Close the back of a laser housing that works outdoors at IP66.

The housing is an extruded tube. Seen from behind, with the beam's axis as datum (mm), its end is 108 wide and 88 high with 30 mm corners. A flat keel 84 wide reaches down to 51 below the axis. Four M4 threads, 13 deep, lie at ±45.5 across and ±23.5 up. A silicone gasket 1 thick goes between, to be squeezed to 0.8. A sunshield above ends 24 behind the tube's end, and nothing should stand out past it.

Air inside swings between night frost and full sun, over -35 to 65 °C, and pressure must balance without letting water in. The nut of the laser's cable socket is reached from this end, so the closure comes off for service. Yearly need: 1,000.

A sealed box that cools by 50 K from 330 K loses about 15% of its pressure, and would draw rain past its gasket. So the cap carries a membrane vent, in an M6 hole on the beam's axis.

The cap itself is a plate with the tube's own outline, 8 mm thick. The screws stand 91 mm apart across, and a thin sheet would lift off the gasket between them. It is cut from 5052 aluminium, which resists weather and needs no mould for 1,000 a year. Milling adds the rest.

Screw heads are sunk 3 mm, which leaves 5 mm of metal under them. An M4 x 16 screw then reaches about 10 mm into the tube's thread. The outer edge has a 1 mm chamfer, so the powder coat holds on it. Plate, gasket and vent together end about 11 mm inside the sunshield's rear edge.

The part in CadQuery (millimetres):

```python
"""Rear cap, seen from behind: x runs across and y up, with the beam's axis at x = 0, y = 171. The inner face lies on z = 0."""

import cadquery as cq

SADDLE_TOP = 120
CASE_W = 108
CASE_H = 88
CASE_R = 30
CASE_Z = 171
KEEL_W = 84
REAR_CAP_T = 8
CASE_PORTS = [(y, CASE_Z + z) for y in (-45.5, 45.5) for z in (-23.5, 23.5)]
KEEL_Z = SADDLE_TOP
CLEAR = {3: 3.4, 4: 4.5, 5: 5.5, 6: 6.6, 8: 9, 10: 11}

PORT_SEAT = 5

keel = (
    cq.Workplane("XY")
    .center(0, (KEEL_Z + CASE_Z) / 2)
    .rect(KEEL_W, CASE_Z - KEEL_Z)
    .extrude(REAR_CAP_T)
)

cap = (
    cq.Workplane("XY")
    .center(0, CASE_Z)
    .rect(CASE_W, CASE_H)
    .extrude(REAR_CAP_T)
    .edges("|Z")
    .fillet(CASE_R)
    .union(keel)
    .faces(">Z")
    .chamfer(1)
)

cap = (
    cap.faces(">Z")
    .workplane(origin=(0, 0, REAR_CAP_T))
    .pushPoints(CASE_PORTS)
    .cboreHole(CLEAR[4], 8, REAR_CAP_T - PORT_SEAT)
)

cap = (
    cap.faces(">Z")
    .workplane(origin=(0, 0, REAR_CAP_T))
    .pushPoints([(0, CASE_Z)])
    .hole(6)  # vent
)

result = cap
```
